- Carries a free-running belt wheel at the end of a robot's swing arm, and slides along the arm to tension the belt.
- Measured from the arm's inner face, toward the wheel: two ball bearings with 6 mm bores fill 6.5 to 22.5 mm, outer faces included.
- The wheel is hollow on the arm's side, 38 mm across, so there is room round the axle.
- Arm: 6 mm thick, with a slot 8 mm wide that gives 7 mm of travel.
- An M3 screw runs along the slot, in the middle of the arm's thickness, and must pull the axle outward.
- Once set, the axle is locked to the arm from outside with a spanner.
- The bearings must be held on, but not squeezed.
- Load: 83 N across the axle, 14.5 mm from the arm, in wet grit.
- Yearly need: 80.

Wet grit and a sliding fit point to stainless steel, and 303 turns well. The axle is turned from both ends, threaded and passivated.

The 6 mm journal is 16.2 mm long for 16 mm of bearings. A screw and washer in its M3 end hole therefore hold them with 0.2 mm of float and cannot squeeze them. At the journal's shoulder the landing load gives 83 × 8.2/21.2 = 32 MPa.

A 12 mm collar rests on the arm's inner face. Beyond it a 7.94 mm spigot slides in the slot. It is 5.5 mm long, shorter than the arm is thick, so a nut on the M5 end clamps the arm and not the spigot. The load tips the collar and pulls that end with about 83 × 14.5/6 = 200 N, or 18 MPa in the 3.8 mm thread relief.

An M3 thread across the spigot takes the draw screw, which also keeps the axle from turning.

The part in CadQuery (millimetres):

```python
"""Idler axle. Z runs along it from the middle of the robot outward: the arm's inner face is at z = 126.5, the wheel's side below that."""

import cadquery as cq

PITCH = {2: 0.4, 3: 0.5, 4: 0.7, 5: 0.8, 14: 1, 15: 1}
TAP_DRILL = {3: 2.5, 4: 3.3}
BAR = 6
LEAD_IN = 0.3
SLIP = 0.02  # comes off a shaft that slides in its bore
END_FLOAT = 0.2  # keeps a screw from preloading a pair of bearings
EDGE_THREAD = 7.5
ARM_Y = 126.5
IDLER_BEARING = (6, 13)
BEARING_W = 5
IDLER_BEARINGS_Y = (104, 115)
AXLE_COLLAR_D, AXLE_COLLAR_T, AXLE_SPIGOT_D, AXLE_SPIGOT_L, AXLE_STUD_D, AXLE_STUD_L = 12, 1.2, 8, 5.5, 5, 5.5


def tapped(body, z, size, depth):
    """Blind threads, drilled three pitches deeper."""
    end = cq.Workplane("XY", origin=(0, 0, z))
    thread = end.circle(size / 2).extrude(depth)
    drill = end.circle(TAP_DRILL[size] / 2).extrude(depth + 3 * PITCH[size], combine=False)
    return body.cut(thread).cut(drill)


IDLER_DISH_Y = IDLER_BEARINGS_Y[1] + BEARING_W
AXLE_SHOULDER_Y, AXLE_STUD_Y = IDLER_DISH_Y + END_FLOAT, ARM_Y + AXLE_SPIGOT_L
AXLE_RELIEF_D, AXLE_RELIEF_W = 3.8, 1.5

AXLE_START_Y, AXLE_COLLAR_Y, AXLE_END_Y = IDLER_BEARINGS_Y[0], ARM_Y - AXLE_COLLAR_T, AXLE_STUD_Y + AXLE_STUD_L
JOURNAL_R = (IDLER_BEARING[0] - SLIP / 2) / 2
SHOULDER_R = AXLE_SPIGOT_D / 2
COLLAR_R = AXLE_COLLAR_D / 2
SPIGOT_R = (AXLE_SPIGOT_D - 3 * SLIP) / 2
RELIEF_R = AXLE_RELIEF_D / 2
STUD_R = AXLE_STUD_D / 2

# (radius, station) points, with a lead-in on the outer corner of each step
AXLE_OUTSIDE = [
    (0, AXLE_START_Y),
    (JOURNAL_R - LEAD_IN, AXLE_START_Y),
    (JOURNAL_R, AXLE_START_Y + LEAD_IN),
    (JOURNAL_R, AXLE_SHOULDER_Y),
    (SHOULDER_R - LEAD_IN, AXLE_SHOULDER_Y),
    (SHOULDER_R, AXLE_SHOULDER_Y + LEAD_IN),
    (SHOULDER_R, AXLE_COLLAR_Y),
    (COLLAR_R - LEAD_IN, AXLE_COLLAR_Y),
    (COLLAR_R, AXLE_COLLAR_Y + LEAD_IN),
    (COLLAR_R, ARM_Y - LEAD_IN),
    (COLLAR_R - LEAD_IN, ARM_Y),
    (SPIGOT_R, ARM_Y),
    (SPIGOT_R, AXLE_STUD_Y - LEAD_IN),
    (SPIGOT_R - LEAD_IN, AXLE_STUD_Y),
    (RELIEF_R, AXLE_STUD_Y),
    (RELIEF_R, AXLE_STUD_Y + AXLE_RELIEF_W),
    (STUD_R, AXLE_STUD_Y + AXLE_RELIEF_W),
    (STUD_R, AXLE_END_Y - LEAD_IN),
    (STUD_R - LEAD_IN, AXLE_END_Y),
    (0, AXLE_END_Y),
]

axle = cq.Workplane("XZ").polyline(AXLE_OUTSIDE).close().revolve(360, (0, 0), (0, 1))
axle = tapped(axle, AXLE_START_Y, 3, EDGE_THREAD)

draw_hole = cq.Workplane("YZ", origin=(0, 0, ARM_Y + BAR / 2)).circle(3 / 2).extrude(AXLE_SPIGOT_D / 2, both=True)

result = axle.cut(draw_hole)
```
